- Closes the main air outlet shortly before an air cylinder's piston reaches its end, so that trapped air slows it.
- Datum: the piston's face, z away from it. An 8.48 mm stud runs to z = 4, where the 11.97 mm rod begins with a square shoulder.
- The sleeve enters a floating seal whose lip is 15.5 mm across, made for a 16 mm plunger. The seal can shift 0.3 mm sideways.
- At the end of the stroke the lip is at z = 4.9 at the rear and 6.9 at the front. The 18 mm cavity behind it ends at z = 29 at the rear.
- Cushioning is wanted over about the last 20 mm.
- The joint between stud and rod clamps with 7.5 kN.
- 10,000 a year.

The rod's shoulder can hold the sleeve if it has a 4 mm flange with an 8.5 mm bore, trapped against the piston. Beyond the flange a 12 mm bore slips over the rod and leaves a 2 mm wall.

It is turned from 6061-T6, outside and bore in one chucking, so that the 16 mm surface runs true. The clamp puts about 187 MPa on the flange, below the alloy's yield of about 275.

A length of 28.5 mm stops 0.5 mm short of the cavity's end. The seal first closes on the sleeve 25.7 mm from the piston, which gives 21 mm of cushion at the rear and 19 mm at the front.

The nose tapers by 1.3 mm over 3.5 mm. It clears the lip by 1.05 mm a side, more than the seal can shift, so it can't catch the edge.

CAD program (build123d, mm):

```python
"""Cushion sleeve. Slips over the rod's end; the rod's shoulder clamps its flange to the piston."""

from math import isclose
from build123d import *

EDGE = 0.3
ROD_D = 12  # nominal, and the sleeve's bore; the rod itself measures 11.97
STUD_D = 8.5
SLEEVE_D, SLEEVE_L, SLEEVE_FLANGE = 16, 28.5, 4
SLEEVE_RAMP, SLEEVE_RAMP_L = 1.3, 3.5  # the nose clears the seal's lip by 1 a side, and the seal floats 0.3


def section(points, rounds=()):
    """Half section through (radius, z) points, to revolve about z; rounds: (index of a point, fillet radius)."""
    with BuildSketch(Plane.XZ) as half:
        with BuildLine():
            Polyline(*points, close=True)
        make_face()
        for index, radius in rounds:
            fillet(half.vertices().sort_by_distance((*points[index], 0))[0], radius)
    return half.sketch


def circles(builder, d):
    return builder.edges().filter_by(GeomType.CIRCLE).filter_by(lambda edge: isclose(edge.radius, d / 2))


outside = SLEEVE_D / 2
with BuildPart() as sleeve:
    revolve(section([
        (STUD_D / 2, 0), (outside, 0), (outside, SLEEVE_L - SLEEVE_RAMP_L), (outside - SLEEVE_RAMP, SLEEVE_L),
        (ROD_D / 2 + EDGE, SLEEVE_L), (ROD_D / 2, SLEEVE_L - EDGE), (ROD_D / 2, SLEEVE_FLANGE), (STUD_D / 2, SLEEVE_FLANGE)]), Axis.Z)
    chamfer(circles(sleeve, STUD_D), EDGE)

result = sleeve.part
```
